The left side of a benchtop robot's base joins floor, cross members and one bridge post. Distances run forward from its rear end, up from its underside and inward from its outer face.

- The floor tray lies below; the deck rests 100 mm up. The front shell is 569 mm ahead.
- Post, outside: M8 screws at 18.5 and 78.5 mm, 5 mm dowels at 48.5; all at heights 21.5 and 79.5.
- Two cross members, inside, at 128.5 and 448.5 mm: M6 screws at heights 40.5 and 58.5, a projecting 5 mm dowel at 49.5.
- Feet, M6: 33.5 and 546.5 mm, 33 inward. Tray, M4: 78.5, 288.5 and 498.5 mm, 28 inward.
- Rear panel, M4 into the end: heights 16.5 and 83.5, 5 inward.
- A switch needs the space beyond 530 mm and above 50 mm height.
- The post's joint takes 60 N m sideways.
- 200 a year.

Apart from the rear panel, everything bolts either to an upright face or to the floor, so an angle section does the whole job. I extrude it in 6063-T6 and saw it to 566.5 mm; the rest is drilling in a jig.

The web is 10 mm thick because the post's M8 screws thread straight into it. With 60 N m over rows 58 mm apart, each row carries about 1030 N, or 520 N a screw. The web's rear end also has room for the panel's M4 threads. The bottom flange is 6 mm thick and 46 mm wide overall, enough for the threads of feet and tray.

One 45 degree saw cut takes off the upper front corner and clears the switch, while the flange still reaches the front foot.

The post's dowel holes are reamed to 4.98 mm to hold pressed dowels. Those for the cross members are 5.03 mm, so that the projecting dowels slide in.

CAD program (build123d, mm):

```python
"""Left side member, in the robot's axes: its rear end is y = 298.48 and forward is -y, its underside is z = 28.52, its outer face is x = -278 and inward is +x."""

import math
from collections import namedtuple
from build123d import *

UP, DOWN, LEFT, RIGHT, FRONT, BACK = (Vector(v) for v in ((0, 0, 1), (0, 0, -1), (-1, 0, 0), (1, 0, 0), (0, -1, 0), (0, 1, 0)))
SIDES = (-1, 1)
SHEET = 1.52
THREAD = {3: (0.5, 2.5, 3.4, 6), 4: (0.7, 3.3, 4.5, 8), 5: (0.8, 4.2, 5.5, 9.5), 6: (1, 5, 6.6, 11), 8: (1.25, 6.8, 9, 14), 12: (1, 11, 12.5, 18)}
DOWEL = 5
TIGHT, SLIP = DOWEL - 0.02, DOWEL + 0.03
HALF_W, DECK, BOTTOM = 290, 130, 27
REAR = 300  # y of the base's rear face
FLOOR = BOTTOM + SHEET
FEET = [(s * 245, y) for s in SIDES for y in (-248, 265)]
FRAME_X, WEB, FLANGE_W, FLANGE_T, FRAME_FRONT = 278, 10, 46, 6, -268  # side members
CROSS_Y = (-150, 170)
CROSS_SCREW_Z, CROSS_DOWEL_Z = (69, 87), 78
TRAY_SCREWS = [(s * 250, y) for s in SIDES for y in (-200, 10, 220)]
REAR_SCREWS = [(s * (FRAME_X - WEB / 2), z) for s in SIDES for z in (45, 112)]
LOOM_HOLE, LOOM_WAY = (250, 78, 25), 32  # on the right side only: y, z, diameter in the post; diameter in the side member
POST_BOLTS = [(y, z) for y in (220, 280) for z in (50, 108)]
POST_DOWELS = [(250, z) for z in (50, 108)]


def shape(points):
    """A face in XY from corners (x, y) or (x, y, radius)."""
    corners, stops = [Vector(*p[:2]) for p in points], []
    for k, p in enumerate(points):
        here = corners[k]
        a, b = (corners[k - 1] - here).normalized(), (corners[(k + 1) % len(points)] - here).normalized()
        if len(p) == 2 or not p[2]:
            stops.append([here])
            continue
        half = math.acos(a.dot(b)) / 2
        stops.append([here + a * p[2] / math.tan(half), here + (a + b).normalized() * (p[2] / math.sin(half) - p[2]), here + b * p[2] / math.tan(half)])
    edges = []
    for this, following in zip(stops, stops[1:] + stops[:1]):
        if len(this) == 3:
            edges.append(Edge.make_three_point_arc(*this))
        if (this[-1] - following[0]).length > 1e-6:
            edges.append(Edge.make_line(this[-1], following[0]))
    return Face(Wire(edges))


def pad(faces, low, high, plane=Plane.XY, mode=Mode.ADD):
    """Extrudes sketches between two heights over a plane."""
    faces = faces if isinstance(faces, list) else [faces]
    extrude([plane.offset(low) * f for f in faces], high - low, dir=plane.z_dir, mode=mode)


def pad_x(faces, x0, x1, mode=Mode.ADD):
    """Sketches in (y, z), from x0 to x1."""
    pad(faces, x0, x1, Plane.YZ, mode)


def pad_y(faces, y0, y1, mode=Mode.ADD):
    """Sketches in (x, z), from y0 to y1."""
    pad(faces, -y1, -y0, Plane.XZ, mode)


def cut_x(faces, x0, x1):
    pad_x(faces, x0, x1, Mode.SUBTRACT)


Bore = namedtuple("Bore", "at way d depth through thread thread_depth counterbore countersink reamed")
BORES = []  # a record of every hole drilled, with its sizes


def drill(points, way, d, depth, through=True, thread=0, thread_depth=0, counterbore=None, countersink=0, reamed=False):
    """Holes that enter at the points from the given way; a blind one ends in the drill's point."""
    profile = [(thread, 0), (thread, -thread_depth)] if thread else []
    if counterbore:
        profile = [(counterbore[0], 0), (counterbore[0], -counterbore[1])]
    if countersink:
        profile = [(countersink, 0), (thread or d, ((thread or d) - countersink) / 2)] + profile[1:]
    if not thread or thread_depth < depth:
        top = profile[-1][1] if profile else 0
        profile += [(d, top)] * (not profile or profile[-1][0] != d) + [(d, -depth)]
    profile = [(0, 0), *profile, (0, -depth - (0 if through else 0.3 * d))]
    tool = Solid.revolve(Plane.XZ * shape([(p[0] / 2, p[1]) for p in profile]), 360, Axis.Z)
    add([seat(p, way) * tool for p in points], mode=Mode.SUBTRACT)
    BORES.extend(Bore(Vector(p), way, d, depth, through, thread, thread_depth, counterbore, countersink, reamed) for p in points)


def clear(points, way, m, depth):
    drill(points, way, THREAD[m][2], depth)


def tap(points, way, m, depth, through=False):
    drill(points, way, THREAD[m][1], depth if through else depth + 2.5 * THREAD[m][0], through, m, depth)


def ream(points, way, d, depth, through=True):
    drill(points, way, d, depth, through, countersink=d + 0.8, reamed=True)


def seat(point, way):
    return Plane(point, z_dir=way).location


def at_z(points, z):
    return [Vector(x, y, z) for x, y in points]


def at_y(points, y):
    return [Vector(x, y, z) for x, z in points]


def at_x(points, x):
    return [Vector(x, y, z) for y, z in points]


CROSS_SCREWS = [(y, z) for y in CROSS_Y for z in CROSS_SCREW_Z]
CROSS_DOWELS = [(y, CROSS_DOWEL_Z) for y in CROSS_Y]


def side_section(side):
    corners = [(0, FLOOR), (0, DECK - SHEET), (WEB, DECK - SHEET), (WEB, FLOOR + FLANGE_T, 3), (FLANGE_W, FLOOR + FLANGE_T), (FLANGE_W, FLOOR)]
    return shape([(side * (FRAME_X - p[0]), *p[1:]) for p in corners])


side = -1

outer, top, rear = side * FRAME_X, DECK - SHEET, REAR - SHEET
with BuildPart() as part:
    pad_y(side_section(side), FRAME_FRONT, rear)
    cut_x(shape([(FRAME_FRONT, FLOOR), (FRAME_FRONT + top - FLOOR, top), (FRAME_FRONT, top)]), -HALF_W, HALF_W)
    clear(at_x(CROSS_SCREWS, outer), RIGHT * side, 6, WEB)
    tap(at_x(POST_BOLTS, outer), RIGHT * side, 8, WEB, True)
    ream(at_x(POST_DOWELS, outer), RIGHT * side, TIGHT, WEB)
    ream(at_x(CROSS_DOWELS, outer - side * WEB), LEFT * side, SLIP, WEB)
    tap(at_z([p for p in FEET if p[0] * side > 0], FLOOR), DOWN, 6, FLANGE_T, True)
    tap(at_z([p for p in TRAY_SCREWS if p[0] * side > 0], FLOOR), DOWN, 4, FLANGE_T, True)
    tap(at_y([p for p in REAR_SCREWS if p[0] * side > 0], rear), BACK, 4, 10)
    if side > 0:
        drill(at_x([LOOM_HOLE[:2]], outer), RIGHT, LOOM_WAY, WEB)

result = part.part
```
